Behind the left eye of a toy puppy an infrared receiver watches for the remote's 940 nm signal. The pupil covers it.

- The pupil fills an oval window in the eye's iris, about 14.2 mm wide and 15.8 mm high at the front. The window widens slightly towards the back.
- The iris is a domed cup, 1.8 mm thick there, and lamps behind it light it up. The pupil's face should continue the dome.
- The cup's side wall runs close past the top of the window.
- The pupil must look black while the iris glows, yet let the signal through.
- A child will press and pick at it from the front. It must never come out that way.
- Yearly need: 100,000.

Black to the eye and clear at 940 nm points to a smoked polycarbonate, which also stands a child's knocks. It is injection moulded.

The plug follows the window with 0.1 mm of clearance all round, and its front is cut to the same dome as the iris, so the eye reads as one surface. Plug and window taper together, wider at the back, so the pupil goes in from behind.

A flange about 1.5 mm thick seats behind the iris and reaches up to 1.3 mm past the plug. No pull from the front can bring it through the window, even if the glue that holds it fails. At the top the flange is trimmed to clear the cup's wall. The back follows the dome too, about 3.3 mm behind the face, so the signal meets nearly the same thickness everywhere.

The model, in CadQuery:

```python
"""Left pupil."""

import math
import cadquery as cq

DRAFT = 0.7
HEAD_SEAM = 17
HEAD = ((0, 19, 178, 48, 46, 46, 2.2, 0, 0),  # skull
        (0, 15, 152, 47, 44, 30, 2.5, 3, 14),  # jaw
        (22, -7, 148, 21, 20, 20, 2, 0, 10), (-22, -7, 148, 21, 20, 20, 2, 0, 10),  # cheeks
        (0, -31, 152, 17, 23, 13, 2.3, 4, 24),  # muzzle
        (0, -27, 138, 17, 24, 9.5, 2.2, -14, 8))  # chin
EYE, EYE_SIZE, EYE_TILT, EYE_BULGE, EYE_BACK, EYE_WALL = (26, 177), (13.4, 11.8), 12, 1.3, -6, 1.5
PUPIL, PUPIL_SIZE = (27, 179), (7.2, 8)
PUPIL_FLANGE = 1.5


def polar(r, degrees):
    return r * math.cos(math.radians(degrees)), r * math.sin(math.radians(degrees))


def curve(points, kink=0.0):
    """A smooth closed curve through points, in four arcs."""
    n, p = len(points) // 4, list(points) * 2

    def way(k, lean=0.0):
        return ((p[k + 1] - p[k - 1]) * 8 - (p[k + 2] - p[k - 2])) * (1 / 12) + (p[k + 1] + p[k - 1] - p[k] * 2) * lean

    return cq.Wire.assembleEdges([
        cq.Edge.makeSpline(p[k:k + n + 1], tangents=[way(k, kink), way(k + n)], parameters=list(range(n + 1)), scale=False)
        for k in range(0, 4 * n, n)
    ])


def lofted(rings):
    """A solid through rings of points; the faint kink in the last ring makes the loft pair them point for point."""
    return cq.Solid.makeLoft([*map(curve, rings[:-1]), curve(rings[-1], 0.05)])


def clay(x, y, z):
    """How far a point lies outside the blended lumps of the head."""
    whole = None
    for cx, cy, cz, a, b, c, n, tilt, blend in HEAD:
        cos, sin = polar(1, tilt)
        u, v, w = abs(x - cx) / a + 1e-9, abs((y - cy) * cos + (z - cz) * sin) / b, abs((z - cz) * cos - (y - cy) * sin) / c
        m = (u ** n + v ** n + w ** n) ** (1 / n)
        d = (m - 1) / math.hypot((u / m) ** (n - 1) / a, (v / m) ** (n - 1) / b, (w / m) ** (n - 1) / c)
        if whole is None:
            whole = d
        else:
            whole = min(whole, d) - max(blend - abs(whole - d), 0) ** 3 / (6 * blend ** 2)
    return whole


def reach(x, z, guess=35):
    """The distance from the head's seam, forward along -y, to its surface."""
    t, before, slope = guess, None, 1.0
    for _ in range(60):
        d = clay(x, HEAD_SEAM - t, z)
        if abs(d) < 0.002:
            break
        if before:
            slope = min(max((d - before[1]) / (t - before[0]), 0.15), 3)
        before, t = (t, d), t - min(max(d / slope, -4), 4)
    return t


def oval(centre, size, tilt=0.0, count=24):
    ring = [[v * s for v, s in zip(polar(1, 360 * k / count), size)] for k in range(count)]
    c, s = polar(1, tilt)
    return [(centre[0] + u * c - v * s, centre[1] + u * s + v * c) for u, v in ring]


def oval_prism(centre, size, start, end, grow=0.0, tilt=0.0, draft=DRAFT):
    """Along y, narrowing toward end by the draft."""
    less = abs(end - start) * math.tan(math.radians(draft))
    solid = lofted([
        [cq.Vector(u, y, v) for u, v in oval(centre, [s + g for s in size], tilt)]
        for y, g in ((start, grow), (end, grow - less))
    ])
    return cq.Workplane(obj=solid)


def behind_eye(depth):
    """All that lies behind the eye's dome, from depth under it."""
    def point(u, v):
        x, z = EYE[0] + u * EYE_SIZE[0], EYE[1] + v * EYE_SIZE[1]
        return cq.Vector(x, HEAD_SEAM - reach(x, z) - EYE_BULGE * (1 - u * u - v * v) + depth + 0.2, z)

    steps = [k / 4 * 1.1 for k in range(-4, 5)]
    dome = cq.Face.makeSplineApprox([[point(u, v) for u in steps] for v in steps], tol=0.05)
    return cq.Workplane(obj=cq.Solid.extrudeLinear(dome, cq.Vector(0, 35, 0)))


def pupil_plug(grow):
    return oval_prism(PUPIL, PUPIL_SIZE, EYE_BACK, -32, grow)


def pupil_flange():
    return pupil_plug(1.3).intersect(oval_prism(EYE, EYE_SIZE, EYE_BACK + 1, -32, -1.5, EYE_TILT, draft=1), clean=False)


def make_left_pupil():
    """The smoked window through which the infrared receiver sees. Its flange seats behind the iris, so it cannot come out at the front."""
    window = pupil_plug(0).intersect(behind_eye(0), clean=False)
    flange = pupil_flange().intersect(behind_eye(EYE_WALL + 0.33), clean=False)
    return (
        window
        .union(flange, clean=False)
        .cut(behind_eye(EYE_WALL + 0.3 + PUPIL_FLANGE), clean=False)
    )


result = make_left_pupil()
```
